The tray of a wafer cassette stage hinges on two pivots. This one also carries a spring-loaded friction pack, so that the tray stays open by itself.

Datum is the end of the tray's rib; distances count outward. The rib has a Ø6.02 bore, 18 mm deep, crossed at 13 mm depth by a Ø2.5 spring pin. From 0 to 9.2 mm come washers and a bush with 6.03 mm bores, the outermost washer fixed to the platform's flange. The pivot can only be inserted from outside.

Next is a friction washer, 9.2 to 11.7 mm, with a 6.03 x 8.1 mm opening; it must turn with the tray. Then come disc springs, bore 8.2, to 14.85 mm, and an M8 x 0.75 nut, 5 mm high, which is tightened further as faces wear. A wall stands at 21.2 mm.

At the highest setting the springs pull with 930 N, and the friction washer passes on 1.25 N m. A leaning hand adds 150 N sideways at the bush. Annual quantity: 150.

Pull, torque and side load all pass through a 6 mm shank, and the cross hole takes about half its section. There 930 N / 13.7 mm² gives 68 MPa from the pull alone, so I chose 17-4PH, a strong stainless steel.

The shank is turned to Ø6 and sits 17 mm deep in the rib. The Ø2.5 cross hole, 13 mm deep, lets one pin hold both pull and torque.

The outer end is Ø8, to centre the disc springs, and can be thicker than the bores because the pivot goes in from outside. Two flats, 6 mm apart, turn the friction washer with the tray, so springs and nut see no torque.

This thicker part starts at 9.9 mm, 0.7 mm clear of the fixed washer. Wear draws that washer inward and only widens the gap. The M8 x 0.75 thread covers the last 6.5 mm and leaves the nut 1.45 mm to follow. The pivot ends at 19.9 mm, 1.3 mm from the wall.

The model, in FreeCAD:

```python
"""Friction pivot. Its origin lies in the end of the cross rib, where a cross pin takes the springs' pull and the washer's torque."""

import FreeCAD as App
import Part
from FreeCAD import Vector

LEAD_IN = 0.5
PAN_T = 2.5
PAN_BEND_R = 2.5
PAN_FLAT = 100
HINGE_FLOAT = 0.8
PIVOT_D = 6
BUSH_FLANGE_T = 2.7
WEAR_WASHER_T = 2
STUD_M = 8
STUD_END_L = 10
STUD_SUNK = 17
STUD_GAP = 0.7
CROSS_PIN_D = 2.5
CROSS_PIN_DEEP = 13
PAN_OUTSIDE = PAN_FLAT + PAN_BEND_R + PAN_T
HINGE_BOSS_Y = [PAN_OUTSIDE - PAN_T - BUSH_FLANGE_T - room for room in (HINGE_FLOAT, WEAR_WASHER_T)]  # the first end floats, the second locates the tray
FRICTION_WASHER_Y = PAN_OUTSIDE + WEAR_WASHER_T
STUD_SHOULDER = FRICTION_WASHER_Y + STUD_GAP - HINGE_BOSS_Y[1]  # from the cross rib's end
STUD_END = STUD_SHOULDER + STUD_END_L


def rims(part, d, z):
    """The circular edges of that diameter at that height."""
    return [e for e in part.Edges if isinstance(e.Curve, Part.Circle) and abs(e.Curve.Radius - d / 2) < 0.001 and abs(e.Curve.Center.z - z) < 0.001]


stud = Part.makeCylinder(STUD_M / 2, STUD_END_L, Vector(0, 0, STUD_SHOULDER))
stud = stud.makeChamfer(LEAD_IN, rims(stud, STUD_M, STUD_END))
stud = stud.common(Part.makeBox(PIVOT_D, 2 * STUD_M, STUD_END_L, Vector(-PIVOT_D / 2, -STUD_M, STUD_SHOULDER)))

pivot = Part.makeCylinder(PIVOT_D / 2, STUD_SHOULDER + STUD_SUNK, Vector(0, 0, -STUD_SUNK))
pivot = pivot.makeChamfer(LEAD_IN, rims(pivot, PIVOT_D, -STUD_SUNK))
pivot = pivot.fuse(stud).removeSplitter()
pivot = pivot.cut(Part.makeCylinder(CROSS_PIN_D / 2, 2 * PIVOT_D, Vector(0, -PIVOT_D, -CROSS_PIN_DEEP), Vector(0, 1, 0)))

result = pivot
Part.show(result)
```
